A charging head has a balance beam that tips to follow a leaning bus roof, and a guide bar below it that moves in parallel. Two of these parts, 42.4 mm apart, hold both on the head's yoke. Positions are from the beam's pivot.
- Yoke: steel tube 50 × 50 mm with 4 mm corner radii, passing square through the part, its centre 56 mm below.
- Guide bar's pivot: 112 mm below.
- Both pivots are 12 mm pins.
- The beam is 40 mm deep and must be stopped at 14° either way, by two more 12 mm pins.
- Loads on the pair: 500 N upward at the beam; up to 1.1 kN sideways at each pivot, in opposite directions. If only one end of the beam meets the bus, 500 N acts 355 mm from the pivot.
- Outdoors; 600 a year.

One plate can hold all four pins and slip over the yoke, so their spacing doesn't depend on separate brackets. It's laser-cut from S355 with a 50.3 mm window for the tube and welded round it.

The stop pins touch the beam's underside 55 mm from the pivot. For 14° that puts them 47.1 mm to either side and 38.5 mm below. With one end of the beam loaded, a stop takes 500 × 355 / 55 = 3.2 kN, or 1.6 kN in each cheek. On a 12 mm pin in 4 mm plate that's 34 MPa. The beam's pivot takes this force, the 500 N and up to 1.1 kN sideways: at most 4.8 kN, or 2.4 kN in each cheek. That's 50 MPa, so 4 mm is enough.

The outline runs round the four holes with 11 to 16 mm of edge. Between the window and either pivot hole there are 25 mm. The pin holes are drilled and reamed after welding, through both cheeks together.

CAD program (build123d, mm):

```python
"""Yoke cheek. The origin lies 48 mm above the beam's pivot, and y points up."""

from math import acos, atan2, cos, degrees, hypot, pi, radians, sin
from build123d import *

SEAM = 0.3  # play of a tube in the plate that is welded round it
PIN = 12
YOKE = 50
YOKE_Z = -104
BEAM = 40
BEAM_Z = -48
GUIDE_DROP = 112
BEAM_TILT = 14
THIN = 4
LOW = (Align.CENTER, Align.CENTER, Align.MIN)


def polar(r, angle, centre=(0, 0)):
    return centre[0] + r * cos(radians(angle)), centre[1] + r * sin(radians(angle))


def span(a, b):
    return hypot(b[0] - a[0], b[1] - a[1])


def slope(a, b):
    return degrees(atan2(b[1] - a[1], b[0] - a[0]))


STOP_PIN = polar(hypot(55, (BEAM + PIN) / 2), BEAM_TILT + slope((0, 0), (-55, -(BEAM + PIN) / 2)), (0, BEAM_Z))


def belt(*circles):
    """The outline that runs anticlockwise round circles (x, y, r); r is negative in a hollow corner."""
    normals = [atan2(b[1] - a[1], b[0] - a[0]) - acos((a[2] - b[2]) / span(a, b)) for a, b in zip(circles, circles[1:] + circles[:1])]
    on = lambda c, n: (c[0] + c[2] * cos(n), c[1] + c[2] * sin(n))
    with BuildSketch() as outline:
        with BuildLine():
            for k, c in enumerate(circles):
                n0, n1 = normals[k - 1], normals[k]
                if c[2]:
                    turn = (n1 - n0) % (2 * pi) if c[2] > 0 else -((n0 - n1) % (2 * pi))
                    ThreePointArc(on(c, n0), on(c, n0 + turn / 2), on(c, n1))
                Line(on(c, n1), on(circles[(k + 1) % len(circles)], n1))
        make_face()
    return outline.sketch


def rounded(*corners):
    """An anticlockwise polygon of corners (x, y, r)."""
    circles = []
    for a, c, b in zip(corners[-1:] + corners[:-1], corners, corners[1:] + corners[:1]):
        turn = (slope(c, b) - slope(a, c) + 180) % 360 - 180
        r = c[2] if turn > 0 else -c[2]
        circles.append((*polar(r / cos(radians(turn / 2)), slope(a, c) + 90 + turn / 2, c), r))
    return belt(*circles)


def oblong(w, h, r=0, centre=(0, 0)):
    return rounded(*[(centre[0] + i * w / 2, centre[1] + j * h / 2, r) for i, j in ((-1, -1), (1, -1), (1, 1), (-1, 1))])


def plate(outline, t, holes=(), windows=()):
    """A flat piece on z = 0, with round holes (x, y, d) and windows."""
    with BuildPart() as piece:
        extrude(outline, amount=t, dir=(0, 0, 1))
        for window in windows:
            extrude(window, amount=t, dir=(0, 0, 1), mode=Mode.SUBTRACT)
        for x, y, d in holes:
            with Locations((x, y, 0)):
                Cylinder(d / 2, t, align=LOW, mode=Mode.SUBTRACT)
    return piece.part


def holes(places, d):
    return [(x, y, d) for x, y in places]


def yoke_window():
    return oblong(YOKE + SEAM, YOKE + SEAM, 4, (0, YOKE_Z))


y, z = STOP_PIN
pins = [(0, BEAM_Z), (y, z), (0, BEAM_Z - GUIDE_DROP), (-y, z)]

result = plate(belt((*pins[0], 18), (y, z, 17), (*pins[2], 22), (-y, z, 17)), THIN, holes(pins, PIN), [yoke_window()])
```
